At one end of a toy's battery bay a contact must take up to 0.65 A from the plus pole of an AA cell, which a spring at the far end presses on with about 7.5 N, and pass it to a thin soldered lead outside the bay. It goes up from below into a slot 12.5 mm wide, 0.5 mm deep and 9.3 mm high, centred on the cell; a channel 2.8 mm wide, its middle 2.7 mm to the right of the slot's as seen from the cell, leads outward for 5.2 mm and ends 1.1 mm above the slot. The lead comes down from above, and the toy sells 200,000 a year.

The far end has the spring, so this contact can be a flat plate, which is the cheapest thing to stamp. I use 0.5 mm DC01 steel with nickel plating, which solders well and doesn't rust against the cell.

The plate is 12.6 by 9.2 mm, a little wider than its slot, so it stays in by friction. Its corners are rounded to 0.8 mm, which helps it to start.

A tag 2.4 mm wide leaves the top edge and is bent outward by a right angle, with an inside radius equal to the sheet's thickness. It reaches 5 mm beyond the plate's back and so ends inside the channel. A 1 mm hole near its end holds the lead while it is soldered, well away from the plastic slot. Plate and tag come from one blank with a single bend.

The part in build123d (millimetres):

```python
"""Plus contact. Y is up and Z points to the cell; the origin is the middle of the plate's back."""

from build123d import *

CELL_PITCH = 14.7
CONTACT_T, CONTACT_W, CONTACT_H, CONTACT_R = 0.5, 12.6, 9.2, 0.8
TAG_AT, TAG_W, TAG_L, TAG_R, TAG_HOLE = 2.7, 2.4, 4.5, 0.5, 1  # solder tag, bent out through the bay's end
EYELET_D, EYELET_H = 4.05, 1  # a collar for contacts that carry a spring; this one has none
UP = (Align.CENTER, Align.CENTER, Align.MIN)
cells = 1
sprung = False

with BuildPart() as plate:
    with BuildSketch():
        RectangleRounded(CONTACT_W + CELL_PITCH * (cells - 1), CONTACT_H, CONTACT_R)
    extrude(amount=CONTACT_T)
    if sprung:
        with Locations((-CELL_PITCH * (cells - 1) / 2, 0)):
            Cylinder(EYELET_D / 2, CONTACT_T + EYELET_H, align=UP)
            Hole((EYELET_D - CONTACT_T) / 2)
    if cells == 1:
        with BuildSketch(Plane.XZ.offset(-CONTACT_H / 2)):
            with Locations((TAG_AT, CONTACT_T / 2)):
                Rectangle(TAG_W, CONTACT_T)
        revolve(axis=Axis((0, CONTACT_H / 2, -TAG_R), (-1, 0, 0)), revolution_arc=90)
        with BuildSketch(Plane.XZ.offset(-CONTACT_H / 2 - TAG_R)):
            with Locations((TAG_AT, -TAG_R - TAG_L / 2)):
                Rectangle(TAG_W, TAG_L)
            with Locations((TAG_AT, TAG_W / 2 - TAG_R - TAG_L)):
                Circle(TAG_HOLE / 2, mode=Mode.SUBTRACT)
        extrude(amount=-CONTACT_T)

result = plate.part
```
